This part holds a solid rubber tyre on its rim and lets a worn one be changed. Datum: the rim's inboard end face.

- Rim end: 70 mm bore, 97 mm outside, with sixteen M3 threads, 6 mm deep, on an 82 mm circle.
- Tyre: its bead is 97 mm in the bore and stands 0.6 mm proud of the rim's end; it has to be pressed back flush. Beyond the bead the tyre opens to 105.4 mm.
- Screws: M3 x 8 button heads, 5.7 mm wide and 1.65 high. Stones pass close by, so the heads need shelter.
- A hub flange of 47 mm passes through the middle.
- Side thrust from skid turns: up to 110 N.
- Grit, water, sewage.
- Make 800 a year.

The ring is a removable flange. Its outside is 105 mm, so it covers 4 mm of the tyre's bead all round and still fits inside the tyre's 105.4 mm opening. The bore is 70 mm, level with the rim's own.

Under the screws it is 3 mm thick, so an M3 x 8 gets 5 mm of thread and doesn't reach the bottom. Outside a 91 mm circle the ring rises to 5 mm. That lip stiffens it where the rubber pushes, and stands higher than the 1.65 mm screw heads, so stones strike the lip first. The heads clear it by 1.65 mm.

Sixteen screws lie 16 mm apart, which keeps the thin ring flat on the rim between them.

I turn it from 6061-T6 tube, as a solid slug would lose its whole middle to chips, then drill the holes. It is clear anodised, like the rim.

The model, in FreeCAD:

```python
"""Large bead ring."""

import math
import FreeCAD as App
import Part
from FreeCAD import Vector

LARGE = dict(d=152, w=46, y=140, face=105, barrel=97, hollow=70, circle=82, screws=16, lugs=26, tread=5.5)
CLEAR = {2: 2.4, 2.5: 2.9, 3: 3.4, 4: 4.5, 5: 5.5, 6: 6.6}


def circle_of(d, count):
    turns = [math.radians(360 * k / count) for k in range(count)]
    return [(d / 2 * math.cos(a), d / 2 * math.sin(a)) for a in turns]


def holes(body, start, end, d, spots):
    low, height = min(start, end), abs(end - start)
    return body.cut([Part.makeCylinder(d / 2, height, Vector(x, y, low)) for x, y in spots])


def turned(*steps):
    """Revolves a half section of (diameter, z) about z."""
    points = [Vector(d / 2, 0, z) for d, z in steps]
    section = Part.Face(Part.makePolygon(points + points[:1]))
    return section.revolve(Vector(0, 0, 0), Vector(0, 0, 1), 360)


size = LARGE

lip = size["circle"] + 9
ring = turned((size["hollow"], 0), (size["face"], 0), (size["face"], -4.2), (size["face"] - 1.6, -5), (lip, -5), (lip, -3), (size["hollow"], -3))
ring = holes(ring, 0, -3, CLEAR[3], circle_of(size["circle"], size["screws"]))

result = ring
Part.show(result)
```
